In a quick-release wrist, two sliding latches lie in an open slot and need something to keep them there and to back their springs. Two wrists are built a year.

- The part sits in a round recess, 26 mm across and 4 mm deep, in an aluminium coupling. The floor is the datum. A slot 5.1 mm wide crosses the recess and runs on below its floor.
- The latches slide outward in that slot. Their upper faces lie 0.1 mm below the floor and must not rise, even when snapping in pushes them up with about 10 N.
- Two springs, 3 mm across, push outward along the slot from 13 mm radius, centred 1.7 mm above the floor. Each gives up to 6 N.
- An electrical socket with a flange 15 mm across and 1 mm high stands in the middle, and its leads leave upward.
- Nothing may stand above the recess.

One plain ring does both jobs. Its lower face bridges the slot and keeps the latches down with 0.1 mm of play. Where the slot cuts through the recess wall, its outer surface is exposed at 13 mm radius, and the springs stand on it.

I turn it from 6061 aluminium, the same metal as the coupling, so the fit does not change with temperature. The outside is 26.04 mm in a 26 mm recess. That press fit replaces screws, for which there is little room, and easily resists the 10 N of the latches. A 0.3 mm chamfer at the lower edge starts it straight.

The ring is 4 mm high, flush with the recess, and covers the whole width of the springs. The 20 mm bore leaves a 3 mm wall to hold the press fit across the slot, and 2.5 mm all round the socket's flange for the leads.

The model, in build123d:

```python
"""Latch ring. The floor of the recess is at z = 246.5, and z runs up out of the recess."""

import math
from build123d import *

TIGHT = 0.02
LEAD_IN = 0.3
LATCH_RING_BORE = 20
COUPLING_END = 250.5
COUPLING_RECESS = (26, 4)


def outline(*corners):
    """A face through corners (u, v), or (u, v, radius) where a corner is rounded."""
    points, edges, ends = [Vector(c[0], c[1]) for c in corners], [], []
    for k, corner in enumerate(corners):
        here, radius = points[k], corner[2] if len(corner) > 2 else 0
        back, ahead = (points[k - 1] - here).normalized(), (points[(k + 1) % len(points)] - here).normalized()
        half = math.acos(max(-1, min(1, back.dot(ahead)))) / 2
        ends.append([here + way * radius / math.tan(half) for way in (back, ahead)])
        if radius:
            edges.append(Edge.make_three_point_arc(ends[-1][0], here + (back + ahead).normalized() * (radius / math.sin(half) - radius), ends[-1][1]))
    edges += [Edge.make_line(a[1], b[0]) for a, b in zip(ends, ends[1:] + ends[:1]) if (a[1] - b[0]).length > 1e-6]
    return Face(Wire(edges))


def turned(profile):
    """The half section (radius, z) of a round piece, to be revolved about z."""
    return Plane.XZ * outline(*profile)


LATCH_RING_X = COUPLING_END - COUPLING_RECESS[1]
LATCH_RING_R = (COUPLING_RECESS[0] + 2 * TIGHT) / 2
LATCH_RING_PROFILE = [(LATCH_RING_R - LEAD_IN, LATCH_RING_X), (LATCH_RING_R, LATCH_RING_X + LEAD_IN), (LATCH_RING_R, COUPLING_END), (LATCH_RING_BORE / 2, COUPLING_END), (LATCH_RING_BORE / 2, LATCH_RING_X)]

with BuildPart() as ring:  # it keeps the latches in their slot, and their springs stand on it
    revolve(turned(LATCH_RING_PROFILE), Axis.Z)

result = ring.part
```
